- Holds the ballast that balances an unmanned aeroplane, far forward in its nose.
- The ballast is up to six steel plates, each 64 long, 90 wide and 6.35 thick, 1.7 kg in all. Each has two 5.5 mm holes, 60 mm apart across the aeroplane. Users take plates out one by one from above when they carry more payload.
- The stack is centred 101 mm behind the nose's tip.
- The part spans the nose between its flat, upright sides. Measured inside, the half width grows from 64 mm at 61 mm behind the tip to 75 mm at 157 mm.
- Landing throws the plates down at 42 g, about 700 N. Launch pushes at 8 g.
- The nose can be damp inside.
- 120 are needed a year.

About 700 N of ballast comes down on a span of some 140 mm, and any number of plates must clamp firmly. I use 12 mm plywood, laser-cut and varnished.

The deck runs from 61 to 157 mm behind the nose's tip, and its curved edges follow the sides. It is bonded there along its full thickness. Two edges of about 97 × 12 mm share the landing load at 0.3 MPa. Bending reaches about 7 MPa in the wood.

The thickness also gives depth for two M5 tee nuts, driven in from below. Their holes are 6.5 mm, 60 mm apart, in line with those in the plates. Steel threads stand being undone often, which screws straight into wood would not.

The model, in build123d:

```python
"""Trim deck. x runs aft from a point 3 mm ahead of the nose's tip, z up from the deck's underside."""

import math
from build123d import *

SIDES = (1, -1)  # right, left
GLUE = 0.15  # bond line
THICK_PLY = 12
HALF_WIDTH, KEEL, NOSE_FLOOR, CORNER = 85, 2, 45, 32
POD_WALL = 2.4
POD_ROWS = (
    (3, 23, 131, 155, 9), (5, 30, 121, 164, 13), (11, 39, 108, 173, 18), (21, 48, 95, 182, 22), (35, 56, 80, 191, 25),
    (55, 64, 65, 203, 27), (80, 70, 54, 217, 29), (120, 75, 47, 235, 31), (175, 79, NOSE_FLOOR, 254, CORNER),
    (240, 82, NOSE_FLOOR, 271, CORNER), (310, 84, NOSE_FLOOR, 284, CORNER), (380, HALF_WIDTH, 44, 293, CORNER),
    (420, HALF_WIDTH, 41, 297, CORNER), (445, HALF_WIDTH, 30, 299, CORNER), (470, HALF_WIDTH, 14, 301, CORNER),
    (495, HALF_WIDTH, 4, 303, CORNER), (525, HALF_WIDTH, KEEL, 305, CORNER), (565, HALF_WIDTH, KEEL, 310, CORNER),
    (607, HALF_WIDTH, KEEL, 320, CORNER), (655, HALF_WIDTH, KEEL, 336, CORNER), (705, HALF_WIDTH, KEEL, 353, CORNER),
    (760, HALF_WIDTH, KEEL, 369, CORNER), (820, HALF_WIDTH, KEEL, 380, CORNER), (880, HALF_WIDTH, KEEL, 385, CORNER),
    (950, HALF_WIDTH, KEEL, 389, CORNER), (1000, HALF_WIDTH, KEEL, 392, CORNER), (1045, HALF_WIDTH, KEEL, 393, CORNER),
    (1100, 83, KEEL, 393, CORNER), (1150, 75, KEEL, 393, CORNER), (1195, 58, 3, 393, 30), (1225, 41, 8, 393, 26),
    (1245, 26, 15, 393, 19), (1257, 15, 21, 393, 12), (1263, 9, 25, 393, 7), (1265, 6, 27, 393, 4))
TRIM_DECK_X = 64
TRIM_DECK_END = 160
TRIM_X = 104
TRIM_PITCH = 60


def faired(column, x):
    """A column of POD_ROWS at x, on a curve that never overshoots its rows."""
    xs, vs = [r[0] for r in POD_ROWS], [r[column] for r in POD_ROWS]
    x = min(max(x, xs[0]), xs[-1])
    k = min(sum(v <= x for v in xs), len(xs) - 1) - 1
    rate = lambda i: (vs[i + 1] - vs[i]) / (xs[i + 1] - xs[i])
    blend = lambda p, q: 2 * p * q / (p + q) if p * q > 0 else 0
    p, q = blend(rate(max(k - 1, 0)), rate(k)), blend(rate(k), rate(min(k + 1, len(xs) - 2)))
    h = xs[k + 1] - xs[k]
    t = (x - xs[k]) / h
    return (1 + 2 * t) * (1 - t) ** 2 * vs[k] + t * (1 - t) ** 2 * h * p + t * t * (3 - 2 * t) * vs[k + 1] + t * t * (t - 1) * h * q


def pod_profile(x, inset=0):
    """Half width, keel, top and corner radius at x, inset under the skin."""
    ring = [(x + inset * math.cos(math.radians(a)), inset * math.sin(math.radians(a))) for a in range(0, 181, 10)]
    return (min(faired(1, u) - d for u, d in ring), max(faired(2, u) + d for u, d in ring),
            min(faired(3, u) - d for u, d in ring), faired(4, x) - inset)


LINING = POD_WALL + GLUE


def nose_side(start, end, inset):
    """Points along the flat of the nose's right side, seen from above."""
    return [(x, pod_profile(x, inset)[0]) for x in (start + (end - start) * k / 12 for k in range(13))]


def nose_plan(start, end, inset):
    edge = nose_side(start, end, inset)
    with BuildSketch() as outline:
        with BuildLine():
            Spline(edge)
            Polyline(edge[-1], (end, 0), (start, 0), edge[0])
        make_face()
        mirror(about=Plane.XZ)
    return outline.sketch


TRIM_SCREWS = [(0, s * TRIM_PITCH / 2) for s in SIDES]
TEE_NUT_D = 6.5

with BuildPart() as deck:
    with BuildSketch():
        add(nose_plan(TRIM_DECK_X, TRIM_DECK_END, LINING))
        with Locations((TRIM_X, 0)), Locations(*TRIM_SCREWS):
            Circle(TEE_NUT_D / 2, mode=Mode.SUBTRACT)
    extrude(amount=THICK_PLY)

result = deck.part
```
